- Holds a disc electrode in the end wall of an etching bath and keeps it pressed on its seal. There is one at each end of the bath; 24 a year.
- Datum: the wall's inside face, depth measured into the wall.
- Electrode: a brittle silicon plate, 200 x 5, its front at depth 10.
- Behind the plate lies an O-ring of 186 x 3, which must be squeezed to 2.4. Its push is the load.
- Holder: PVDF, with an internal thread M212 x 2 to depth 7 and a shoulder at depth 10, from 200.5 in diameter outward.
- At one end a sliding sleeve and a bed come within 0.2 of the wall, so nothing may stand proud.
- The plate is changed by hand from inside the tank.
- The current, up to 30 A, must pass through the plate alone.
- 49% hydrofluoric acid with isopropyl alcohol, 20 to 25 °C.

This ring has to clamp a brittle plate evenly, in acid, without standing out of the wall.

- **Material:** PVDF resists the acid and doesn't conduct, so the current has no way round the plate.
- **Thickness 10:** the front lies flush with the wall, and the back meets the holder's shoulder just as the plate reaches its place. The shoulder, not the fitter's hand, sets the seal's squeeze at 0.6.
- **Bore 184:** this leaves a land 8 wide on the plate's rim. The seal's cord runs at 189 in diameter, directly behind that land, so its push goes straight through the silicon and hardly bends it.
- **Spanner holes:** four of 5, on a circle of 197. They are 6 deep, so the land behind them stays whole.
- **Process:** turned and threaded on hollow bar, which saves boring out a solid disc of 212. The spanner's holes are drilled in a jig.

The model, in CadQuery:

```python
"""Electrode ring. Screwed in with a pin spanner until it meets the holder's shoulder."""

import cadquery as cq

RING_THREAD = (212, 2)
RING_T = 10
RING_BORE = 184

r = RING_THREAD[0] / 2

ring = (
    cq.Workplane("YZ")
    .circle(r)
    .circle(RING_BORE / 2)
    .extrude(RING_T)
    .faces(">X")
    .edges(cq.selectors.RadiusNthSelector(-1))
    .chamfer(1)
)

pin_holes = (
    cq.Workplane("YZ")
    .polarArray((r + RING_BORE / 2 - 1) / 2, 45, 360, 4)
    .circle(5 / 2)
    .extrude(6)
)

result = ring.cut(pin_holes)
```
